Between a vane pump and its motor, one rotating piece must blow cooling air outward and also pass 9.9 N m at 1,450 rpm from a rubber coupling disc to the pump shaft. Measured toward the motor from the drive bearing's inner ring, the 18 mm shaft with its 6 mm key ends at 39.5 mm with an M8 thread, and the disc, driven by three 10 mm pins on a 58 mm circle, begins at 58 mm; a fixed cap with a 31 mm hole surrounds the shaft, its face at 9 mm and its screw heads reaching 15 mm out and 76 mm across. Four M8 screws pass it on a 212 mm circle, inside a housing with air slots from -23 to 66 mm; a 142 mm cover flange begins at -23 mm and the pump's end wall at -30 mm. The yearly need is 400.

Fan and coupling hub share one casting, since both sit on the same short shaft end. Sand-cast aluminium suits nine blades at 400 a year without a steel die, and the finished piece is balanced.

The 196 mm disc clears the four long screws round it by 106 - 4 - 98 = 4 mm. Each blade is 84 mm high at the rim, so it spans most of the slots and stops 4 mm short of the pump's end wall. Further in it is only 38 mm high, which clears the cap's screw heads by 5 mm. Blades thin from 7 mm at the root to 4 mm at the tip, for draft.

A 29 mm nose passes through the cap's hole and rests on the bearing's inner ring. The shaft screw, sunk in a 26 mm recess, pulls the hub against it. The key presses with 9,900 / 9 = 1,100 N on 2.5 x 26 mm, or 17 N/mm². Each pin carries 9,900 / 29 / 3 = 114 N and sits in a hole 15 mm deep.

CAD program (build123d, mm):

```python
"""Fan. z = 0 is its face at the coupling disc and z points toward the pump, so the bearing's inner ring is at z = 58."""

from math import cos, radians, sin, tan
from build123d import *

DRAFT = 1
SLOPE = tan(radians(DRAFT))
LENGTH = 132
BEARING_W = 15
BEARING_Z = 17
BEARING_TOP = BEARING_Z + BEARING_W
FLOAT = 1  # gap between the drive bearing and its cover's shoulder
DRIVE_TOP = BEARING_TOP + FLOAT
FAN_BORE = 18
FAN_X, FAN_D, FAN_T, FAN_RECESS, BLADES, BLADE_T = -223, 196, 5, (26, 18), 9, 7
FAN_HUB, FAN_NOSE, BLADE_R, BLADE_H = (42, 46), 29, 77, (38, 84)
FAN_L = -LENGTH - DRIVE_TOP - FAN_X
FAN_KEY = (6, 6, 32, 3.5)
KEY_PLAY = 0.3
COUPLING_D = 78
COUPLING_T = 14
PIN_D = 10
PIN_R = 29


def around(r, angle):
    return r * sin(radians(angle)), r * cos(radians(angle))


def circle(r, angles):
    return [around(r, 90 - a) for a in angles]


PINS = circle(PIN_R, (60, 180, 300))
Z = Vector(0, 0, 1)


def at_z(z, places):
    return [(x, y, z) for x, y in places]


def section(*corners, plane=Plane.XZ):
    """A sketch through corners (u, v), or (u, v, radius) where they are rounded."""
    with BuildSketch(plane) as sketch:
        Polygon(*[c[:2] for c in corners], align=None)
        for u, v, r in (c for c in corners if len(c) > 2):
            fillet(sketch.vertices().sort_by_distance((u, v, 0))[0], r)
    return sketch.sketch


def rods(places, way, d, length, mode=Mode.ADD):
    add([Solid.make_cylinder(d / 2, length, Plane(p, z_dir=way)) for p in places], mode=mode)


def holes(places, way, d, depth):
    rods(places, way, d, depth, Mode.SUBTRACT)


def keyway_top(bore, key):
    return bore / 2 + key[1] - key[3] + KEY_PLAY


def keyed_bore(bore, key):
    with BuildSketch() as sketch:
        Circle(bore / 2)
        Rectangle(keyway_top(bore, key), key[0], align=(Align.MIN, Align.CENTER))
    return sketch.sketch


def fan_body(stock=0):
    (hub_d, hub_h), boss_h = FAN_HUB, COUPLING_T + 6
    with BuildPart() as blade:
        extrude(section((0, 0), (FAN_D / 2 - 1, 0), (FAN_D / 2 - 3, BLADE_H[1], 4), (BLADE_R, BLADE_H[1], 4), (BLADE_R - 2, BLADE_H[0], 6), (0, BLADE_H[0])), BLADE_T, both=True)
        lean = 100 * SLOPE
        extrude(section((-BLADE_T / 2, 0), (BLADE_T / 2, 0), (BLADE_T / 2 - lean, 100), (lean - BLADE_T / 2, 100), plane=Plane.YZ), FAN_D, mode=Mode.INTERSECT)
    with BuildPart() as body:
        revolve(section((0, -stock), (FAN_D / 2 + 0.04 * stock, -stock), (FAN_D / 2 - 0.2, FAN_T), (COUPLING_D / 2 + 1, FAN_T, 4), (COUPLING_D / 2, boss_h, 3),
                        (hub_d / 2 + 1, boss_h, 4), (hub_d / 2, hub_h), (hub_d / 2 - 0.4, FAN_L + stock), (0, FAN_L + stock)))
        with PolarLocations(0, BLADES):
            add(blade.part)
    return body.part


with BuildPart() as fan:
    add(fan_body())
    with BuildSketch(Plane.XY.offset(FAN_HUB[1])):
        Circle(FAN_HUB[0])
        Circle(FAN_NOSE / 2, mode=Mode.SUBTRACT)
    extrude(amount=FAN_L, mode=Mode.SUBTRACT)
    extrude(keyed_bore(FAN_BORE, FAN_KEY), FAN_L, mode=Mode.SUBTRACT)
    holes([(0, 0, 0)], Z, *FAN_RECESS)
    holes(at_z(0, [(-x, y) for x, y in PINS]), Z, PIN_D, COUPLING_T + 1)

result = fan.part
```
